A small pilot's camera hangs between two upright plates in a drone's nose. Design the plate; both sides use the same one, 8,000 a year.

Datum: craft centre at ground level, y aft, z up.
- The frame's floor and ceiling are at z = 10 and 30, each 3.5 mm thick. They have slots 2.8 mm wide for tabs: in the ceiling at y = -130.5 (4 mm tab) and -114 (6 mm), in the floor at y = -109 (6 mm).
- The camera faces forward. It has an M2 thread, 5 mm deep, on its pivot at y = -130, z = 20, and another 6 mm above.
- A silicone washer, 1.5 mm thick when squeezed, goes between camera and plate at each screw. Screws are M2 x 8.

The pilot tilts the camera by hand from level to at least 35° up, and it must stop at both ends. It weighs 9 g; a 10 g landing pulls with 0.9 N. Dust and damp.

The load is under 1 N, so fit and stiffness decide, not strength. I mill the plate from 2.5 mm 6061-T6 and anodise it. That enters the 2.8 mm slots with 0.3 mm of play. It also leaves 8 - 2.5 - 1.5 = 4 mm of screw in the camera's 5 mm thread.

The plate is 32.5 mm long and fills the 20 mm between floor and ceiling. Three tabs, as high as the frame is thick, locate it, so it needs no screws of its own. Reliefs of 1.1 mm radius at the tabs' roots let it seat fully, where a cutter would leave a fillet.

The pivot is a 2.2 mm hole. Round it runs an arc slot at 6 mm radius and 2.2 mm wide, from straight above the pivot to 40° aft. The upper screw rides in it, and the slot's ends are the stops. That gives 40° of tilt. A 17 x 13 mm opening behind takes out metal that carries nothing.

The part in CadQuery (millimetres):

```python
"""Camera plate. Lies flat: x is the craft's y, y is its z."""

import math

import cadquery as cq

PLATE = 3.5
TUBE = 20
Z_MID = 20  # midway between floor and ceiling, and the height of the camera's pivot
Z_FLOOR, Z_CEILING = Z_MID - TUBE / 2, Z_MID + TUBE / 2
M2_CLEAR = 2.2
RELIEF_R = 1.1  # the cutter's corner reliefs at the tabs' roots
CAMERA_Y = -130
TILT, GUIDE_R = 40, 6
CAMERA_PLATE_T = 2.5
CAMERA_PLATE_Y = (-135.5, -103)
TOP_TABS, BOTTOM_TAB = [(-130.5, 4), (-114, 6)], (-109, 6)  # y, length


def add_tab(profile, tab, z, way):
    """Continue the outline through a tab and the reliefs at its root."""
    y, length = tab
    start, end = y + way * length / 2, y - way * length / 2
    return (
        profile.lineTo(start + way * 2 * RELIEF_R, z)
        .threePointArc((start + way * RELIEF_R, z - way * RELIEF_R), (start, z))
        .lineTo(start, z + way * PLATE)
        .lineTo(end, z + way * PLATE)
        .lineTo(end, z)
        .threePointArc((end - way * RELIEF_R, z - way * RELIEF_R), (end - way * 2 * RELIEF_R, z))
    )


def guide_point(radius, angle):
    """A point around the camera's pivot."""
    a = math.radians(angle)
    return CAMERA_Y + radius * math.cos(a), Z_MID + radius * math.sin(a)


front, back = CAMERA_PLATE_Y
profile = cq.Workplane("XY").moveTo(front, Z_FLOOR)
profile = add_tab(profile, BOTTOM_TAB, Z_FLOOR, -1)
profile = profile.lineTo(back, Z_FLOOR).lineTo(back, Z_CEILING)
for tab in reversed(TOP_TABS):
    profile = add_tab(profile, tab, Z_CEILING, 1)
plate = profile.lineTo(front, Z_CEILING).close().extrude(CAMERA_PLATE_T)

openings = (
    cq.Workplane("XY")
    .moveTo(TOP_TABS[1][0], Z_MID)
    .slot2D(17, 13)
    .moveTo(CAMERA_Y, Z_MID)
    .circle(M2_CLEAR / 2)
    .extrude(CAMERA_PLATE_T)
)

# The way of the camera's guide screw, whose ends limit the tilt.
inner, outer = GUIDE_R - M2_CLEAR / 2, GUIDE_R + M2_CLEAR / 2
guide = (
    cq.Workplane("XY")
    .moveTo(*guide_point(outer, 90 - TILT))
    .threePointArc(guide_point(outer, 90 - TILT / 2), guide_point(outer, 90))
    .tangentArcPoint(guide_point(inner, 90), relative=False)
    .threePointArc(guide_point(inner, 90 - TILT / 2), guide_point(inner, 90 - TILT))
    .tangentArcPoint(guide_point(outer, 90 - TILT), relative=False)
    .close()
    .extrude(CAMERA_PLATE_T)
)

result = plate.cut(openings).cut(guide)
```
